Design the piece that closes the lower ends of 18 powder-filled cloth tubes and carries this battery plate, about 3 kg, in sulphuric acid. Heights start at the crests of the container's ribs. The plate rests on the ribs at x = ±24 mm; those at ±68 mm belong to the other polarity and must not be touched. The tubes end 10 mm up, are 8.2 mm across inside and stand at 9.7 mm pitch. A metal spine 3.7 mm across comes down each tube. Its point starts at 8 mm and widens to a barb 3.9 mm across, which ends at 12 mm. A fin on the spine is 6 mm wide at 18 mm up and tapers to nothing at 12 mm. A sleeve with an opening of 174.6 × 9.3 mm slides over everything. Yearly quantity: 432,000.

Polypropylene resists the acid and stretches enough to snap over a barb, and moulding forms all 18 plugs at once.

A strip 174 × 9 mm and 3 mm thick carries stubs 8 mm high. They are 8.5 mm across at the root, so the 8.2 mm tubes stretch over them and hold the powder in. Their ends taper to enter the cloth.

Each stub has a 3.7 mm bore. The 3.9 mm barb stretches it by 5.4%, then catches under a ledge at 12.2 mm, in a pocket 4.6 mm wide. I fit the bar warm, at about 40 °C, to ease this. A funnel 6 mm wide at the top guides the point in and leaves room for the fin.

Two feet reach down to the ribs at ±24 mm. The strip's underside stays 7 mm above the other pair.

The part in CadQuery (millimetres):

```python
"""Bottom bar."""

from math import cos, pi, radians, sin, tan
import cadquery as cq

DRAFT = 0.55
SLOPE = tan(radians(DRAFT))
POSITIVE_RIB_X = 24
PLATE_W = 174
FOOT_H = 10
TUBES, TUBE_PITCH, TUBE_D, TUBE_BORE = 18, 9.7, 9, 8.2
SIDES = 8  # round tubes, spines and stubs are eight-sided here, sized across flats
SPINE_D = 3.7
TIP_Z = 8
TIP_L = 4
BAR_T, STUB_H, STUB_LEAD, FUNNEL_D, FUNNEL_L, POCKET_D = 3, 8, 2, 6, 3, 4.6
POCKET_Z = TIP_Z + TIP_L + 0.2
TUBE_STRETCH = 0.3  # of the cloth, over the stubs
TUBE_XS = [(k - (TUBES - 1) / 2) * TUBE_PITCH for k in range(TUBES)]


def tube_section(across, z):
    radius = across / 2 / cos(pi / SIDES)
    angles = [(2 * k + 1) * pi / SIDES for k in range(SIDES)]
    return cq.Wire.makePolygon(
        [cq.Vector(radius * cos(a), radius * sin(a), z) for a in angles], close=True
    )


def stepped_rod(*steps):
    """A rod along Z through these pairs of height and size."""
    return cq.Solid.makeLoft([tube_section(across, z) for z, across in steps], True)


def at_tubes(rod):
    return (
        cq.Workplane("XY")
        .pushPoints([(x, 0) for x in TUBE_XS])
        .eachpoint(lambda loc: rod.moved(loc))
    )


plug, top = TUBE_BORE + TUBE_STRETCH, FOOT_H + STUB_H
stub = stepped_rod((FOOT_H, plug), (top - STUB_LEAD, plug - 2 * STUB_H * SLOPE), (top, FUNNEL_D + 1.4))
funnel = stepped_rod((POCKET_Z, SPINE_D), (top - FUNNEL_L, SPINE_D), (top, FUNNEL_D))
pocket = stepped_rod((0, POCKET_D + 2 * POCKET_Z * SLOPE), (POCKET_Z, POCKET_D))  # takes the barb

bar = (  # two feet lift the tubes off the ribs
    cq.Workplane("XY", origin=(0, 0, FOOT_H))
    .rect(PLATE_W, TUBE_D)
    .extrude(-BAR_T, taper=1)
    .pushPoints([(-POSITIVE_RIB_X, 0), (POSITIVE_RIB_X, 0)])
    .rect(TUBE_PITCH, TUBE_D)
    .extrude(-FOOT_H, taper=1)
    .union(at_tubes(stub))
    .cut(at_tubes(funnel))
    .cut(at_tubes(pocket))
)

result = bar
```
